- Closes the gear room in the side of a robot wrist, keeping grease in and water and weld dust out (IP67).
- Datum: the upper gear axis, with u pointing to the lower one 100 mm away.
- Opening: two half circles of 37 mm radius round both axes, joined by straight sides. The leg's flat face round it runs out to 52 mm radius.
- M5 threads, 11 mm deep, at (u, v): (0, ±44.5), (−36.5, ±25.5), (50, ±44.5), (131.5, ±31.5).
- Gears run 1 mm inside the leg's face, so nothing may stand inward.
- It carries no load but its seal. It comes off for service.
- 2,500 a year.

Only 7.5 mm lies between the opening and the screws' centres, and the seal has to fit there. I use a 2 mm O-ring in a groove that follows the opening at 39.5 mm radius. The groove is 2.5 mm wide and 1.6 mm deep, which squeezes the ring by a fifth. It leaves 1.25 mm of land on the inside and 1 mm to the screw holes.

The plate is 6061-T6, 8 mm thick, so 6.4 mm remains behind the groove and the cover stays stiff between screws up to 83 mm apart. It is milled from ground plate, whose flat face serves as the sealing face. The inside stays flat for the gears.

The outline matches the leg at 52 mm radius. The outer edge is rounded by 3 mm, which ends just outside the screw heads, so they bear on flat metal. A shallow slot crosses the outside at mid-length.

The model, in FreeCAD:

```python
"""Leg cover."""

import math
import FreeCAD as App
import Part
from FreeCAD import Vector

CLEAR = {4: 4.5, 5: 5.5, 6: 6.6, 8: 9, 10: 11, 12: 13.5, 16: 17.5, 20: 24}
LEG_R = 52
LEG_COVER = 8
CROSS_Y = 100
LEG_SEAL_R = 39.5


def polar(r, angle):
    return r * math.cos(math.radians(angle)), r * math.sin(math.radians(angle))


def ring(centre, r, angles):
    """Points round the z axis, from +x toward +y."""
    return [centre + Vector(*polar(r, a), 0) for a in angles]


LEG_SCREWS = [
    *ring(Vector(0, 0, 0), 44.5, (90, 145, 215, 270)),
    *ring(Vector(CROSS_Y / 2, 0, 0), 44.5, (90, 270)),
    *ring(Vector(CROSS_Y, 0, 0), 44.5, (-45, 45)),
]


def belt(start, end, r):
    """A face whose edge runs anticlockwise round two circles of one radius."""
    run = end - start
    along = run * (r / run.Length)
    side = Vector(-along.y, along.x, 0)
    edges = [
        Part.LineSegment(start - side, end - side).toShape(),
        Part.Arc(end - side, end + along, end + side).toShape(),
        Part.LineSegment(end + side, start + side).toShape(),
        Part.Arc(start + side, start - along, start - side).toShape(),
    ]
    return Part.Face(Part.Wire(edges))


def leg_seal_line(grow=0):
    return belt(Vector(0, 0, 0), Vector(CROSS_Y, 0, 0), LEG_SEAL_R + grow)


cover = belt(Vector(0, 0, 0), Vector(CROSS_Y, 0, 0), LEG_R).extrude(Vector(0, 0, LEG_COVER))
cover = cover.makeFillet(3, [e for e in cover.Edges if abs(e.CenterOfMass.z - LEG_COVER) < 1e-4])

groove = leg_seal_line(1.25).extrude(Vector(0, 0, 1.6))
groove = groove.cut(leg_seal_line(-1.25).extrude(Vector(0, 0, 1.6)))
cover = cover.cut(groove)

# seam
seam = belt(Vector(CROSS_Y / 2, -36, LEG_COVER - 1), Vector(CROSS_Y / 2, 36, LEG_COVER - 1), 3.5 / 2)
cover = cover.cut(seam.extrude(Vector(0, 0, 1.5)))

# screws
for spot in LEG_SCREWS:
    cover = cover.cut(Part.makeCylinder(CLEAR[5] / 2, LEG_COVER + 1, spot - Vector(0, 0, 0.5)))

result = cover
Part.show(result)
```
